Where a robot's cable harness passes through its turning waist, it must lie on the axis, so that it twists instead of swinging. This part holds it there. One stands on the fixed side and one on the turning side, and both should be the same piece.

- Datum: the flat seat (z = 0) and the waist axis, square to it.
- Seat: two M5 threads, 46 mm from the axis and 16 mm apart, side by side.
- Harness: up to 19 mm thick, centred on the axis within 2 mm.
- It is tied at z = 54 on one side and z = 78 on the other, and must not slip down.
- It twists ±170° between the two; allow a 200 N tug sideways.
- Indoors, some grease. Needed: 600 a year.

An L of 6 mm sheet does both jobs: the foot takes the screws, and the upright's face stands 10.5 mm from the axis, so a 19 mm bundle lies within about 1 mm of centre.

The upright is 30 mm wide up to z = 44, then narrows to a 16 mm finger up to 86. A cable tie grips harness and finger together; if it works loose, the two shoulders catch it. The finger is long enough for both tie heights.

A 200 N tug at z = 78 gives 200 × 72 / 180 = 80 MPa at the bend and about 70 MPa at the finger's root, well below the 235 MPa of S235.

It is laser cut and bent once, with an 8 mm inside radius. Tumbling takes off the sharp edges that would cut the sleeve, and zinc keeps rust away.

CAD program (CadQuery, mm):

```python
"""Tie bracket. The seat is z = 0; the waist axis stands at x = 12, y = 0."""

import cadquery as cq

BEND_RADIUS = {2: 2, 3: 3, 6: 8}  # by the sheet's thickness
BRACKET_SHEET = 6
TIE_PATH, TIE_FOOT, TIE_FINGER, TIE_SHOULDER = [(-42, BRACKET_SHEET / 2), (-1.5, BRACKET_SHEET / 2), (-1.5, 86)], 30, 16, 44
TIE_HOLES, TIE_HOLE_D = [(-34, -8), (-34, 8)], 5.5


def fold(path, width, sheet=BRACKET_SHEET):
    """A bent strip from its middle line."""
    (end, _), (middle, _), (_, top) = path
    inner, outer = middle - sheet / 2, middle + sheet / 2
    radius = BEND_RADIUS[sheet]
    bend_x, bend_z = inner - radius, sheet + radius
    return (
        cq.Workplane("XZ")
        .moveTo(end, 0)
        .lineTo(bend_x, 0)
        .tangentArcPoint((outer, bend_z), relative=False)
        .lineTo(outer, top)
        .lineTo(inner, top)
        .lineTo(inner, bend_z)
        .tangentArcPoint((bend_x, sheet), relative=False)
        .lineTo(end, sheet)
        .close()
        .extrude(width / 2, both=True)
    )


def make_tie_bracket():
    top = TIE_PATH[-1][1]
    side = (TIE_FINGER / 2 + TIE_FOOT) / 2
    shoulders = (
        cq.Workplane("YZ")
        .pushPoints([(side, (TIE_SHOULDER + top) / 2), (-side, (TIE_SHOULDER + top) / 2)])
        .rect(TIE_FOOT - TIE_FINGER / 2, top - TIE_SHOULDER)
        .extrude(BRACKET_SHEET, both=True)
    )
    return (
        fold(TIE_PATH, TIE_FOOT)
        .cut(shoulders)
        .copyWorkplane(cq.Workplane("XY", origin=(0, 0, BRACKET_SHEET)))
        .pushPoints(TIE_HOLES)
        .hole(TIE_HOLE_D)
    )


result = make_tie_bracket()
```
